A guest puts a shot glass on a robot's platform, and it has to stand under the spout. Design what shows and keeps its place.

The platform is 100 × 54 mm with 20 mm corner radii and is covered with film, on which your part is fixed. Its middle is the glass's axis. The glass is 34 mm across the foot and 62 mm high; the spout hangs 11 mm above its rim. Guests lift the glass a little and draw it out forwards, along −y.

Two M3 screw heads, 5.6 mm across and 2.4 mm high, stand on the film at y ±22.5. The glass must not catch on them, and a screwdriver must reach them. The robot speeds up at 0.3 m/s² and may stand on a 10° slope. Drips are certain. One per year.

A shallow pocket keeps the glass in place and is easy to understand. Cut through 3 mm acrylic by laser, it is 35.5 mm across: 0.75 mm of play round the foot, small beside the glass's mouth. Its rim stops the glass from sliding on a slope or as the robot speeds up.

The depth is 3 mm. The guest lifts the glass just over that, well within the 11 mm below the spout.

The same thickness hides the screw heads, which end 0.6 mm below the top, so the glass passes over them. They lie in notches 6 mm wide that open to the platform's edge and leave the screws reachable.

Between notch and pocket only 1.75 mm of acrylic remains. The piece is bonded to the film with clear epoxy all over, which backs these narrow webs and seals the pocket against drips. The outline matches the platform.

CAD program (CadQuery, mm):

```python
"""Glass locator."""

import cadquery as cq

T = 3
PAN_HEAD = {2: (4, 1.6), 3: (5.6, 2.4)}  # ISO 7045: across, high
GLASS_FOOT = 34
PLATFORM_W, PLATFORM_L, PLATFORM_R, PLATFORM_BOLTS = 100, 54, 20, 45
POCKET_D = GLASS_FOOT + 1.5
HEAD_NOTCH = PAN_HEAD[3][0] + 0.4

locator = (
    cq.Workplane("XY")
    .box(PLATFORM_W, PLATFORM_L, T, centered=(True, True, False))
    .edges("|Z")
    .fillet(PLATFORM_R)
    .faces(">Z")
    .workplane(origin=(0, 0, T))
    .hole(POCKET_D)
    # the platform's screw heads lie in these notches, below the glass's way
    .faces(">Z")
    .workplane(origin=(0, 0, T))
    .pushPoints([(0, -PLATFORM_L / 2), (0, PLATFORM_L / 2)])
    .slot2D(PLATFORM_L - PLATFORM_BOLTS + HEAD_NOTCH, HEAD_NOTCH, 90)
    .cutThruAll()
)

result = locator
```
